A gas cylinder balances the weight of a robot's arm, and each of its two ends swings on one of these, 800 a year. The eye has a bearing 40 mm in bore and 40 wide, and runs from 10 to 50 mm outside the face of an iron casting, which offers a reamed 40 mm bore, at least 65 deep. The pull stays between 23 and 32 kN, square to the axis, while the eye rocks with every move of the arm.

The pin is held at one end only, so bending decides it. The pull acts 30 outside the casting: 32,000 × 0.03 = 960 N m, and on a 40 mm section that is 153 MPa. A smooth bar of hardened 42CrMo4 stands that through many cycles, and the hard surface suits a rocking bearing. But the shank meets the collar right where it bends most, and on the arm's pin the pull comes round by nearly half a turn, so the bending reverses. A corner of 0.2 mm radius raises the stress about 3.3 times, to 500 MPa, against some 450 that the steel stands. So that corner has a 1.5 mm radius, which brings it down to about 320 MPa. The radius lies in a recess 2 mm deep in the collar's face, where it clears the plain mouth of the bore, and the collar still sits on the casting. The corner at the journal stays sharp, to leave room for the eye. It is only 20.2 from the pull: 32,000 × 0.0202 = 646 N m, which is 103 MPa on the section and about 340 in the corner.

I turn it from bar, and grind the shank and the journal. The shank is 40.05 across and 60 long, a press fit in the reamed bore. A 52 mm collar stops it at the face and keeps the eye 10 away from the casting. The journal is 39.96, so the bearing slides on by hand and the cylinder can be changed on site. A groove just past the eye takes a standard 40 mm circlip. The corners have 1 mm chamfers to start both fits.

CAD program (build123d, mm):

```python
"""Counterbalance pin."""

from typing import NamedTuple
from build123d import *

class Holes(NamedTuple):
    """Like holes along a plane's normal, from start to end. Threaded ones are tapped as far as tap."""
    plane: Plane
    spots: list
    d: float
    start: float
    end: float
    tap: float | None = None
    fine: float = 0
    reamed: bool = False

    @property
    def pitch(self):
        return self.fine or {3: 0.5, 4: 0.7, 5: 0.8, 6: 1, 8: 1.25, 10: 1.5, 12: 1.75, 16: 2}[self.d]


ACROSS = Plane.XY
play = 0.04
pivot = (-335, 640)
pin_seat = 245
pivot_bore = Holes(ACROSS, [pivot], 40, pin_seat, pin_seat - 75, reamed=True)


def turned(outline, plane=ACROSS, mode=Mode.ADD):
    """Revolves corners (r, z), or (r, z, fillet), about the plane's normal."""
    with BuildSketch(Plane(plane.origin, plane.x_dir, -plane.y_dir)) as half:
        Polygon(*[p[:2] for p in outline], align=None)
        for r, z, radius in (p for p in outline if len(p) == 3):
            fillet(half.vertices().sort_by_distance((r, z))[0], radius)
    revolve(half.sketch, Axis(plane.origin, plane.z_dir), mode=mode)


def stepped(outer, inner=(), lead=0.5):
    """The outline of a turned piece from its steps (diameter, from, to), with a lead-in chamfer on each outside corner."""
    inner = inner or [(0, outer[0][1], outer[-1][2])]
    points = [Vector(d / 2, z) for d, *ends in outer for z in ends] + [Vector(d / 2, z) for d, *ends in inner for z in ends][::-1]
    outline = []
    for before, p, after in zip(points[-1:] + points, points, points[1:] + points[:1]):
        c = min(lead, 0.4 * (p - before).length, 0.4 * (after - p).length)
        broken = p.X > 0 and (p - before).cross(after - p).Z > 0
        outline += [p + (q - p).normalized() * c for q in (before, after)] if broken else [p]
    return [(round(p.X, 3), round(p.Y, 3)) for p in outline]


eye_width, eye_bore, collar = 40, 40, 10
balancer_pin_steps = [(pivot_bore.d + 0.05, -60, 0), (52, 0, collar - 0.2), (eye_bore - play, collar - 0.2, collar + eye_width + 7)]
balancer_pin_outline = stepped(balancer_pin_steps, lead=1)
# The shank ends in a radius, in a recess in the collar's face that keeps it clear of the bore's edge
balancer_pin_outline[2:3] = [(balancer_pin_steps[0][0] / 2, 2, 1.5), (22, 2, 0.5), (23, 0)]
balancer_pin_groove = (37.5, collar + eye_width + 0.2, collar + eye_width + 2.05)  # DIN 471


def groove(d, start, end):
    turned([(d / 2, start), (d, start), (d, end), (d / 2, end)], mode=Mode.SUBTRACT)


with BuildPart() as pin:
    turned(balancer_pin_outline)
    groove(*balancer_pin_groove)

result = pin.part
```
